Inside a robot gripper, a turning screw must pull or push two cranks together. This part is the moving link between screw and cranks. Datum: the line through both crank pins, y toward the fingers.

- Screw: M6 × 1, stainless steel, on the centre line, coming from −y. Its end is at y = 1.3 with the fingers shut and at y = −11.5 with them wide open.
- Crank ends: 12 mm thick and 7 mm wide, each with a pin 3 mm thick and 22 mm long.
- As the cranks swing, each pin moves between 6.0 and 8.1 mm from the centre line.
- Room: a channel 25 mm wide and 23 mm high. With the fingers shut, a fixed block stands at y = −19.7.
- Force: 500 N in regular use, 750 N at most, over 12.7 mm of travel.
- Greased for life; 500 a year.

Sliding on a stainless screw and on hard pins, under grease, suits phosphor bronze. One milled block then serves as both nut and crosshead.

It measures 23 × 23.5 × 22 mm. The back reaches y = −19, which leaves 0.7 mm to the block with the fingers shut. Thread fills the 11 mm behind the throat. With the fingers wide open the screw still engages 7.5 mm of it.

A throat 12.8 mm high takes the crank ends with 0.4 mm of play each side, and leaves two cheeks of 4.6 mm. Each cheek has two cross slots, 3.1 mm high, for the pins. Their centres allow 5.7 to 8.3 mm, so the pins never reach a slot's end. At 750 N each pin presses with 375 N on 9.2 mm of cheek. It touches the slots' flat sides only along a line, so by Hertz the stress peaks at √(375 × 81,000 / (π × 9.2 × 1.5)) = 840 MPa, where 81,000 MPa is the combined stiffness of steel and bronze. At 500 N it is 680 MPa.

Hard-drawn phosphor bronze, with a yield point near 350 MPa, starts to yield beneath the surface at about 1.7 × 350 = 600 MPa in such a contact, so the pins bed in a little. Even if the bronze bore no more than its yield point, a strip 375 / (9.2 × 350) = 0.12 mm wide would carry the pin. That is a groove 0.12² / (8 × 1.5) = 0.001 mm deep, which is nothing beside the slots' 0.1 mm of play. Repeated load deepens it only above about 2 × 350 = 700 MPa, which regular use doesn't reach. The yoke is therefore cut from hard-drawn bar. Soft or cast bronze, with a yield point near 150 MPa, would bear only about 2 × 150 = 300 MPa of repeated load, less than half of what regular use brings.

The part in build123d (millimetres):

```python
"""Yoke, of hard-drawn phosphor bronze bar. The lead screw's nut, with a slot for each crank's pin."""

from typing import NamedTuple
from build123d import *

PITCH = {2: 0.4, 2.5: 0.45, 3: 0.5, 4: 0.7, 5: 0.8, 6: 1, 8: 1.25}
REAMER_RUN_OUT = 0.6
SHELL_BOSS = 6.4
CRANK_PIVOT = (17, 128)
LEVER = 11
LEVER_PIN_D = 3
YOKE_T = 22
SCREW_D = 6


class Holes(NamedTuple):
    """Like holes. Each place lies on the face, with z out of the metal. kind: drill, flat, ream or tap."""

    places: list
    d: float
    depth: float
    kind: str = "drill"
    above: float = 0  # how far over the place the tool meets metal
    fine: float = 0  # the pitch, if it isn't the coarse one

    @property
    def pitch(self):
        return self.fine or PITCH[self.d]


def tap_drill_depth(holes):
    return holes.depth + 3 * holes.pitch


def drill(patterns):
    for h in patterns:
        cuts = [(h.d, h.depth)]
        if h.kind == "tap":
            cuts.append((h.d - h.pitch, tap_drill_depth(h)))
        if h.kind == "ream":
            cuts.append((h.d - 0.2, h.depth + REAMER_RUN_OUT))
        for d, depth in cuts:
            with Locations(*[place * Pos(Z=(h.above - depth) / 2) for place in h.places]):
                Cylinder(d / 2, depth + h.above, mode=Mode.SUBTRACT)


def raise_sketch(sketch, z0, z1, mode=Mode.ADD, plane=Plane.XY):
    extrude(plane.offset(z0) * sketch, z1 - z0, dir=plane.z_dir, mode=mode)


def both_sides(points):
    return [*points, *[(-x, y) for x, y in points[::-1]]]


YOKE_W, YOKE_BACK, YOKE_FRONT, YOKE_THROAT = 23, 19, 4.5, 8  # from the slots


def yoke_outline():
    with BuildSketch() as outline:
        with Locations((0, (YOKE_FRONT - YOKE_BACK) / 2)):
            RectangleRounded(YOKE_W, YOKE_FRONT + YOKE_BACK, 2)
    return outline.sketch


def yoke_slots():
    with BuildSketch() as slots:
        with Locations(*both_sides([(CRANK_PIVOT[0] - LEVER + 1, 0)])):
            SlotCenterToCenter(2.6, LEVER_PIN_D + 0.1)
    return slots.sketch


def yoke_holes():
    return [Holes([Pos(Y=-YOKE_THROAT) * Rot(X=-90)], SCREW_D, YOKE_BACK - YOKE_THROAT + 0.5, "tap")]


with BuildPart() as yoke:
    raise_sketch(yoke_outline(), -YOKE_T / 2, YOKE_T / 2)
    raise_sketch(yoke_slots(), -YOKE_T / 2, YOKE_T / 2, Mode.SUBTRACT)
    with Locations((0, -YOKE_THROAT)):
        Box(40, 40, 2 * SHELL_BOSS, align=(Align.CENTER, Align.MIN, Align.CENTER), mode=Mode.SUBTRACT)
    drill(yoke_holes())

result = yoke.part
```
